Needed: the bridge plate of a rail carriage that carries a welding robot, 500 a year. Datum is its centre, x along the rail.
- Below: two runner webs, 14 mm wide, at y = ±97, with M6 threads at x = ±30, ±90, ±140, ±180. A fixed lid 172 mm wide passes between them, 3 mm under the webs' tops.
- Above: robot base plate with four M10 screws at x = ±90, y = ±75, located by two 8 mm pins at x = ±100, y = 0.
- Above: mast bracket with four M8 screws at x = 155 and 205, y = -8 and 56. It carries 20 kg at y = 480.
- Above: two cover bars with M6 screws at x = -205 and 125, y = ±70.
- Load: 46 kg and a tilting moment of 330 Nm from the robot. Tilt shows at the torch, 1300 mm away.
- Room: 444 mm along the rail, y from -197 to 120.

Stiffness decides here, not strength. The plate spans 194 mm between the webs, with nothing under it but the lid. Counting only a 220 mm wide strip, 20 mm of aluminium tilts by 330 000 x 194 / (12 x 69 000 x 146 667) = 0.5 mrad, or 0.7 mm at the torch. At 15 mm it would be 1.6 mm. The mast adds only a steady tilt.

It is milled from 6061 plate, 440 x 212 x 20 mm, and anodised. The width covers both webs, and the length takes in the outermost bar and bracket screws.

Sixteen M6 screws hold it to the webs, their heads sunk 7 mm so that the top stays clear. The M10 and M8 threads go right through, so the screws can use the whole thickness. The cover's M6 threads are blind, 12 mm deep. The two pin holes are reamed 8 mm deep for a press fit.

CAD program (build123d, mm):

```python
"""Carriage plate."""

import math
from dataclasses import dataclass
from build123d import *

PITCH = {2: 0.4, 2.5: 0.45, 3: 0.5, 4: 0.7, 5: 0.8, 6: 1, 8: 1.25, 10: 1.5}
CLEARANCE = {2.5: 2.9, 3: 3.4, 4: 4.5, 5: 5.5, 6: 6.6, 8: 9, 10: 11}
HEAD = {2.5: 4.5, 3: 5.5, 4: 7, 5: 8.5, 6: 10, 8: 13, 10: 16}  # ISO 4762
DRILL_POINT = 0.3  # of the diameter, at 118 degrees
FOOT_PIN = 8
RUNNER = (480, 74, 21)
RUNNER_Y = 67
RUNNER_WEB = 14
RUNNER_SCREW_X = (30, 90, 140, 180)
CARRIAGE, CARRIAGE_CORNER = (440, 212, 20), 6
ROBOT_PLATE_HOLES = (180, 150)
BEARER_X = (-205, 125)
BEARER_SCREW_Y = (-70, 70)
COVER_SCREW_Y = (-170, 95)
MAST_X = 180
UP, DOWN = (0, 0, 1), (0, 0, -1)


def grid(length, width):
    return [(x, y) for x in (-length / 2, length / 2) for y in (-width / 2, width / 2)]


def path(corners):
    """A closed outline as (x, y, radius of the arc that ends there, positive to the left).
    A corner's third number is a chamfer, or a radius if it is negative."""
    points = []
    for before, corner, after in zip(corners[-1:] + corners[:-1], corners, corners[1:] + corners[:1]):
        here, size = Vector(*corner[:2]), corner[2] if len(corner) > 2 else 0
        if not size:
            points.append((here.X, here.Y, 0))
            continue
        back, on = ((Vector(*other[:2]) - here).normalized() for other in (before, after))
        leg = size if size > 0 else -size / math.tan(math.radians(back.get_angle(on)) / 2)
        first, last = here + back * leg, here + on * leg
        points += [(first.X, first.Y, 0), (last.X, last.Y, math.copysign(size, on.cross(back).Z) if size < 0 else 0)]
    return points


def outline(corners, plane=Plane.XY):
    points = path(corners)
    with BuildSketch(plane) as sketch:
        with BuildLine():
            for start, end in zip(points[-1:] + points[:-1], points):
                if end[2]:
                    RadiusArc(start[:2], end[:2], -end[2])
                elif math.dist(start[:2], end[:2]) > 1e-6:
                    Line(start[:2], end[:2])
        make_face()
    return sketch.sketch


def oblong(x0, x1, y0, y1, corner=0):
    return [(x0, y0, corner), (x1, y0, corner), (x1, y1, corner), (x0, y1, corner)]


@dataclass
class Drilling:
    """A hole from its mouth along the drill. Depths are those of the full diameter."""

    at: tuple
    along: tuple
    d: float
    depth: float
    thread: float = 0
    pitch: float = 0
    thread_depth: float = 0
    countersink: float = 0
    counterbore: tuple = ()
    reamed: float = 0
    through: bool = False


def tapped(mouth, along, size, depth, through=False, pitch=0, counterbore=()):
    pitch = pitch or PITCH[size]
    return Drilling(mouth, along, round(size - pitch + 0.01, 1), depth + (0 if through else 3 * pitch), size, pitch, depth, counterbore=counterbore, through=through)


def passage(mouth, along, size, depth, sunk=0):
    return Drilling(mouth, along, CLEARANCE[size], depth, counterbore=(math.ceil(HEAD[size] + 1), sunk) if sunk else (), through=True)


def pin_hole(mouth, along, size, depth):
    return Drilling(mouth, along, round(size - 0.15, 2), depth + 1, reamed=size, thread_depth=depth)


def drilled(holes):
    """What the drills, taps and reamers take away."""
    tools = []
    for hole in holes:
        wide, top = (hole.thread or hole.reamed or hole.d) / 2, hole.counterbore[1] if hole.counterbore else 0
        if hole.counterbore:
            profile = [(0, 0), (hole.counterbore[0] / 2, 0), (hole.counterbore[0] / 2, top), (wide, top)]
        elif hole.countersink:
            profile = [(0, 0), (hole.countersink / 2, 0), (wide, hole.countersink / 2 - wide)]
        else:
            profile = [(0, 0), (wide, 0)]
        if hole.through:
            profile += [(wide, hole.depth), (0, hole.depth)]
        else:
            profile += [(wide, hole.thread_depth), (hole.d / 2, hole.thread_depth)] if hole.thread_depth else []
            profile += [(hole.d / 2, hole.depth), (0, hole.depth + DRILL_POINT * hole.d)]
        tool = Solid.revolve(Face(Wire.make_polygon([(r, 0, z) for r, z in profile])), 360, Axis.Z)
        tools.append(Plane(hole.at, z_dir=hole.along).location * Rot(0, 0, 40) * tool)
    return tools


def plate(sketch, thickness, holes=()):
    with BuildPart() as piece:
        extrude(sketch, thickness, dir=UP)
        if holes:
            add(drilled(holes), mode=Mode.SUBTRACT)
    return piece.part


WEB_Y = (RUNNER[1] - RUNNER_WEB) / 2
WEB_SCREWS = [(side * x, WEB_Y) for x in RUNNER_SCREW_X for side in (-1, 1)]
RUNNER_SCREWS = [(x, side * (RUNNER_Y + y)) for x, y in WEB_SCREWS for side in (-1, 1)]
BEARER_SCREWS, COVER_SCREWS = ([(x, y) for x in BEARER_X for y in row] for row in (BEARER_SCREW_Y, COVER_SCREW_Y))
MAST_ARM_SCREWS = [(MAST_X + x, 24 + y) for x, y in grid(50, 64)]
PLATE_PINS = [(-100, 0), (100, 0)]


def carriage_plate_holes():
    top = CARRIAGE[2]
    return ([passage((x, y, top), DOWN, 6, top, 7) for x, y in RUNNER_SCREWS]
            + [tapped((x, y, top), DOWN, 10, top, through=True) for x, y in grid(*ROBOT_PLATE_HOLES)] + [tapped((x, y, top), DOWN, 8, top, through=True) for x, y in MAST_ARM_SCREWS]
            + [tapped((x, y, top), DOWN, 6, 12) for x, y in BEARER_SCREWS] + [pin_hole((x, y, top), DOWN, FOOT_PIN, 8) for x, y in PLATE_PINS])


size = CARRIAGE
holes = carriage_plate_holes()
corner = CARRIAGE_CORNER

result = plate(outline(oblong(-size[0] / 2, size[0] / 2, -size[1] / 2, size[1] / 2, -corner)), size[2], holes)
```
